This pulley drives the rubber track of a crawler robot. The track is a T10 toothed belt, 100 mm wide, with a guide rib 8 mm wide along its middle that stands 4.3 mm in from the belt's inner face. The belt should run at 18 to 20 m/min.

The shaft is 20 mm in diameter and turns at 78 rpm, with 6 N·m rated and 14 N·m at peak, in both directions. It has a 6 × 6 × 50 key at mid-length, and a collar and a circlip 100 mm apart hold the pulley endways. It works in wet grit, and people carry the robot, so mass counts. Two per robot make 400 a year.

Belt speed sets the smallest tooth count: 24 teeth × 10 mm × 78 rpm is 18.7 m/min, while 23 teeth would fall just short of 18. That makes 74.55 mm over the teeth.

Toothed aluminium bar is sold by the length, so each pulley is a 100 mm piece sawn off, with no tooth cutting. The bore is reamed to 20 mm, and a keyway is broached right through to 2.8 mm above the bore. At 14 N·m the key pushes with 1,400 N on about 110 mm² of hub, 13 N/mm², which aluminium carries easily.

A groove 9 mm wide, turned to 64.6 mm diameter, takes the guide rib with 0.5 mm to spare each side and 0.7 below. It keeps the belt on without flanges. Eight 10 mm holes on a 48 mm circle save 170 g and leave 5.7 mm of metal under the tooth gaps and 3.3 under the groove.

The part in FreeCAD (millimetres):

```python
"""Drive pulley."""

import math
import FreeCAD as App
import Part
from FreeCAD import Vector

EDGE = 0.5  # lead-in chamfer
TRACK_W = 100
PULLEY_TEETH = 24
PULLEY_OD = 74.55
GAP_MOUTH = 5.9
GAP_FLOOR = 3.9
GAP_DEPTH = 2.6
LIGHT_HOLES, LIGHT_PCD, LIGHT_D = 8, 48, 10
PULLEY_BORE = 20
RIB_GROOVE = (9, 64.6)
TRACK_KEY = (6, 50)
Z = Vector(0, 0, 1)


def groove(outside, floor, start, width):
    base = Vector(0, 0, start)
    return Part.makeCylinder(outside, width, base).cut(Part.makeCylinder(floor / 2, width, base))


def pulley_outline():
    """Corners of the toothed pulley bar."""
    mouth, floor = math.sqrt(PULLEY_OD ** 2 - GAP_MOUTH ** 2) / 2, PULLEY_OD / 2 - GAP_DEPTH
    gap = [Vector(mouth, -GAP_MOUTH / 2, 0), Vector(floor, -GAP_FLOOR / 2, 0), Vector(floor, GAP_FLOOR / 2, 0), Vector(mouth, GAP_MOUTH / 2, 0)]
    return [App.Rotation(Z, 360 * k / PULLEY_TEETH).multVec(p) for k in range(PULLEY_TEETH) for p in gap]


LIGHT_SPOTS = [App.Rotation(Z, 360 * (k + 0.5) / LIGHT_HOLES).multVec(Vector(LIGHT_PCD / 2, 0, 0)) for k in range(LIGHT_HOLES)]


def toothed_pulley():
    corners = pulley_outline()
    body = Part.Face(Part.makePolygon(corners + corners[:1])).extrude(Vector(0, 0, TRACK_W))
    holes = [Part.makeCylinder(LIGHT_D / 2, TRACK_W, spot) for spot in LIGHT_SPOTS]
    holes.append(Part.makeCylinder(PULLEY_BORE / 2, TRACK_W))
    body = body.cut(holes)
    return body.cut(groove(PULLEY_OD, RIB_GROOVE[1], (TRACK_W - RIB_GROOVE[0]) / 2, RIB_GROOVE[0]))


def lead_in(d, end, way):
    return Part.makeCone(d / 2 - EDGE, d / 2 + EDGE, 2 * EDGE, end - way * (2 * EDGE), way)


PULLEY_ENDS = [(Vector(0, 0, 0), Vector(0, 0, -1)), (Vector(0, 0, TRACK_W), Z)]
PULLEY_KEYWAY = PULLEY_BORE / 2 + 2.8  # DIN 6885

pulley = toothed_pulley()
for end, way in PULLEY_ENDS:
    pulley = pulley.cut(lead_in(PULLEY_BORE, end, way))
pulley = pulley.cut(Part.makeBox(PULLEY_KEYWAY, TRACK_KEY[0], TRACK_W, Vector(0, -TRACK_KEY[0] / 2, 0)))

result = pulley.removeSplitter()
Part.show(result)
```
